This tube guides 40 to 40.6 mm balls to a throwing wheel, and the 0.9 kg head turns on it. Datum: the tilt axis; x runs forward along the shot.

Behind it is a yoke with a 45 mm bore. Its two side ears have a radius of 12 mm round the axis. The tube tilts 30° up and 20° down, must carry balls across the joint, and ends the tilt against the yoke's front faces: 13 mm behind the axis above, 8.9 mm below.

A PVC neck block with a 50 mm bore is fixed at x 28 to 48, clocked by a 3 mm dowel at x 35 that ends 23 mm from the centre. An acetal ring, bore 50 mm, turns at x 48.5 to 71. A 50 x 2 circlip has its rear face at x 72; a thrust washer and a shim, 0.5 mm each, lie between it and the ring. A 6 mm wide spring finger has its root at x 20 to 31, 24.3 mm off-centre, and dips into the bore up to x 71. 300 a year.

The tube is guide and axle at once, so bore and journal are turned together from hollow PVC bar, which cements to the neck block.

The bore is 42 mm, 1.4 mm over the largest ball. At the rear it opens to 45 mm over 18 mm, to match the yoke. Notches 32 mm wide and 13 mm long clear the ears, and leave two lips that reach back to the tilt axis under and over the ball. Their back edge, 52 mm across, sets the stops: 26 x sin 30° = 13 mm, and 26 x sin 20° = 8.9 mm.

With a plain 52 mm outside the upper stop would not hold. At 30° that edge is 26 x cos 30° = 22.52 mm from the yoke's centre line, and the yoke's bore has a radius of 22.5 mm: only 0.02 mm catches, and the lip can slip into the bore. So the outside is 54 mm, and a 30° bevel brings it down to 52 mm over the last 0.58 mm. At the upper stop the bevel lies flat on the yoke's face, as 27 x sin 30° - 0.58 x cos 30° = 13 mm too, and it catches by 27 x cos 30° + 0.58 x sin 30° - 22.5 = 1.2 mm. The lower lip still stops at 20° on its 52 mm edge, which catches by 26 x cos 20° - 22.5 = 1.9 mm.

From x 28 the outside is 49.8 mm, which gives the turning ring 0.2 mm of play. The circlip's groove is 47 mm across and leaves 2.5 mm of wall.

A milled flat seats the finger's root, and an 8 mm slot lets its arm into the bore. The dowel's hole is 1.9 mm deep and stops short of the ball's way.

The model, in CadQuery:

```python
"""Barrel. Two lips reach back past the yoke's ears to the tilt axis, and carry the ball round the kink.
Here z runs forward along the shot from the tilt axis, as x does in the brief; the program's own x lies along the tilt axis."""

import cadquery as cq

LEAD = 0.5
DOWEL_HOLE = 3.05
TUBE_D = 50
FINGER_ROOT = 11
FINGER_SLOT_W, FINGER_SLOT_L = 8, 42
BARREL_END, BARREL_BORE, BARREL_D, BARREL_COLLAR_D, BARREL_FINGER = 77, 42, 49.8, 54, (24.3, 20)
LIP_D, LIP_BEVEL = 52, 0.58  # the lips' back edge sets the tilt's stops; its 30 degree bevel lies flat on the yoke at the upper one
EAR_NOTCH_W, EAR_NOTCH_L, FUNNEL_D, FUNNEL_L = 32, 13, 45, 18
NECK_START = 28
NECK_DOWEL_AT, NECK_DOWEL_R = 35, 23  # a dowel in the neck block clocks the barrel's lips
THRUST_T = 0.5
SHIM = (62, 50, 0.5)
SPIGOT_END = 71
CIRCLIP_AT, CIRCLIP_T, GROOVE_D, GROOVE_W = SPIGOT_END + THRUST_T + SHIM[2], 2, 47, 2.15  # DIN 471 50 x 2


def finger_seat(part, height, start):
    """Flat and slot for a ball finger, on the +x side of a tube."""
    flat = (
        cq.Workplane("YZ", origin=(height, 0, start + (FINGER_ROOT + 2) / 2))
        .rect(TUBE_D, FINGER_ROOT + 6)
        .extrude(TUBE_D)
    )
    slot = (
        cq.Workplane("YZ", origin=(0, 0, start + FINGER_ROOT + FINGER_SLOT_L / 2))
        .rect(FINGER_SLOT_W, FINGER_SLOT_L)
        .extrude(TUBE_D)
        .edges("|X")
        .fillet(2.5)
    )
    return part.cut(flat).cut(slot)


groove_end = CIRCLIP_AT + CIRCLIP_T
barrel = (
    cq.Workplane("XZ")
    .polyline([
        (FUNNEL_D / 2, 0),
        (LIP_D / 2, 0),
        (BARREL_COLLAR_D / 2, LIP_BEVEL),
        (BARREL_COLLAR_D / 2, NECK_START),
        (BARREL_D / 2, NECK_START),
        (BARREL_D / 2, groove_end - GROOVE_W),
        (GROOVE_D / 2, groove_end - GROOVE_W),
        (GROOVE_D / 2, groove_end),
        (BARREL_D / 2, groove_end),
        (BARREL_D / 2, BARREL_END - LEAD),
        (BARREL_D / 2 - LEAD, BARREL_END),
        (BARREL_BORE / 2, BARREL_END),
        (BARREL_BORE / 2, FUNNEL_L),
    ])
    .close()
    .revolve(360, (0, 0), (0, 1))
)
barrel = barrel.cut(
    cq.Workplane("XY").box(2 * BARREL_COLLAR_D, EAR_NOTCH_W, EAR_NOTCH_L, centered=(True, True, False))
)
barrel = finger_seat(barrel, *BARREL_FINGER)
barrel = barrel.cut(
    cq.Workplane("YZ", origin=(-BARREL_D / 2, 0, NECK_DOWEL_AT))
    .circle(DOWEL_HOLE / 2)
    .extrude(BARREL_D / 2 - NECK_DOWEL_R)
)

result = barrel
```
